- Transfers the push of a vertical ball screw to the slide that carries four glue valves.
- Datum: the screw's axis, at the top of the nut's flange.
- Nut: body 24 across, rising 30 from the datum. The flange below has four M4 x 16 screws on a 16 radius at 45°, coming up through 10 of flange.
- Slide: a flat vertical face 19 behind the axis, with M4 threads at 20 to each side, 5 and 15 above the datum.
- A sheet cover stands 34 in front of the axis. Screws to the slide must be tightened from the front.
- Force: 226 N running, 675 N at most, up or down.
- The guide rail and the screw will never be perfectly in line; the joint must not bend the screw.
- Quantity: 60 a year.

If this joint forced the nut into a fixed place, any error between rail and screw would bend the screw on every stroke. So the bracket has no pins. Its four 4.5 mm holes leave the M4 screws 0.25 mm of play all round. The nut sets its position while these screws and the flange screws are all slack. Then these are tightened, which draws the block flat onto the slide, and the flange screws last, from below.

It is a block of 52 x 34 x 20 mm, milled from three sides in 6061-T6 and left bare. The slide screws run through its whole depth from the front. An M4 x 40 passes 34 mm of block and enters the slide by 6 mm.

The bore is 24.2 mm. Its 0.1 mm of play round the nut's body is all there is for errors front to back, and it is lost if the flange screws are tightened before the slide screws. Four M4 threads, 8 deep, take the flange screws. The front face stands 15 mm ahead of the axis, which leaves 2.9 mm of wall before the bore and 19 mm to the cover for screw heads.

CAD program (FreeCAD, mm):

```python
"""Nut bracket."""

import math
import FreeCAD as App
import Part
from FreeCAD import Vector

G14, G18 = 13.16, 9.73  # ISO 228 pipe threads G1/4 and G1/8
PITCH = {3: 0.5, 4: 0.7, 5: 0.8, 6: 1, 8: 1.25, G18: 0.907, G14: 1.337}
CORE = {3: 2.5, 4: 3.3, 5: 4.2, 6: 5, 8: 6.8, G14: 11.8}
CLEAR = {3: 3.4, 4: 4.5, 5: 5.5, 6: 6.6, 8: 9}
SEAT_DEPTH = 1
BLOCK_H = 16
BLOCK_TOP = BLOCK_H - SEAT_DEPTH
BEAM_BED = 229
ARM_TOP = 37
HEAD_BACK = BEAM_BED - ARM_TOP
Z_PLATE_T = 12
Z_BED = HEAD_BACK - Z_PLATE_T
SLIDE_T = 10
SLIDE_BACK = Z_BED - BLOCK_TOP
SCREW_Y = 136
NUT_D = 24
NUT_HOLES = [(16 * math.cos(math.radians(a)), 16 * math.sin(math.radians(a))) for a in (45, 135, 225, 315)]
NUT_BRACKET, NUT_BRACKET_SCREWS = (52, 15, 20), [(x, z) for x in (-20, 20) for z in (5, 15)]
UP = Vector(0, 0, 1)
BACK = Vector(0, 1, 0)


def drilled(shape, points, way, d, depth):
    return shape.cut([Part.makeCylinder(d / 2, depth, Vector(*p), way) for p in points])


def tapped(shape, points, way, size, depth):
    """Blind threads, drilled three pitches deeper."""
    shape = drilled(shape, points, way, size, depth)
    return drilled(shape, points, way, CORE[size], depth + 3 * PITCH[size])


width, nose, height = NUT_BRACKET
back = SLIDE_BACK - SLIDE_T - SCREW_Y
bracket = Part.makeBox(width, back + nose, height, Vector(-width / 2, -nose, 0))
bracket = drilled(bracket, [(0, 0, 0)], UP, NUT_D + 0.2, height)
bracket = tapped(bracket, [(x, y, 0) for x, y in NUT_HOLES], UP, 4, 8)
bracket = drilled(bracket, [(x, -nose, z) for x, z in NUT_BRACKET_SCREWS], BACK, CLEAR[4], width)

result = bracket
Part.show(result)
```
